Each drive wheel of an indoor delivery robot turns on a fixed axle, and this part clamps that axle up into its aluminium carrier; with it off, the wheel must drop out downward. Measured from the axle's centre line, the axle is 15 mm across with flats 6.5 mm above and below. The carrier is 28 mm wide along the axle, and its recess, 44 mm long across the axle, runs from a seat 6 mm below the centre to a mouth 22 mm below. Four M5 threads in that seat, 14 mm apart along the axle and 28 mm across it, take cap screws at 3 N m, and nothing may stand out of the mouth. The motor twists the axle with up to 13 N m, close to damp, dusty floors; 1,000 are needed a year.

The screws set the load, not the wheel. At 3 N m an M5 screw pulls about 3 / (0.2 × 0.005) = 3,000 N, so four press with 12 kN on a flat only 7.5 mm wide. That resists 12,000 × 3.75 mm = 45 N m of twist, against the motor's 13.

The cap is a plain plate of S235, 28 x 42 mm, cut by laser, drilled and zinc plated. It bends over the flat with 73 N m. At 10 mm thick that gives 156 MPa; at 8 mm it would be 244 MPa, and the steel would yield. More than 10.5 mm would push the 5 mm screw heads out of the recess.

The axle's flat stands 0.5 mm proud of the seat, so a flat cap needs no step to squeeze it. The holes are 5.5 mm, and the plate is the same either way up.

The part in build123d (millimetres):

```python
"""Axle cap. x runs along the axle; z = 0 is the face on the axle's flat, 6.5 below the axle's centre line, and z points down."""

import functools
from build123d import *

grid = lambda dx, dy, x=0, y=0: [(x + sx * dx / 2, y + sy * dy / 2) for sy in (-1, 1) for sx in (-1, 1)]
CARRIER_W = 28
CAP_L = 42
CAP_T = 10
CAP_HOLES = (14, 28)
CLEAR = {3: 3.4, 4: 4.5, 5: 5.5, 6: 6.6}  # ISO 273, medium
DOWN = (Align.CENTER, Align.CENTER, Align.MAX)


def holes(points, d, plane=Plane.XY, depth=None):
    """Holes at points of the plane: through all, or so deep below it."""
    with Locations(*[plane.location * Pos(*p) for p in points]):
        Cylinder(d / 2, depth or 2000, align=DOWN if depth else (Align.CENTER,) * 3, mode=Mode.SUBTRACT)


@functools.cache
def make_axle_cap():
    with BuildPart() as cap:
        with BuildSketch():
            RectangleRounded(CARRIER_W, CAP_L, 3)
        extrude(amount=CAP_T)
        holes(grid(*CAP_HOLES), CLEAR[5])
    return cap.part


result = make_axle_cap()
```
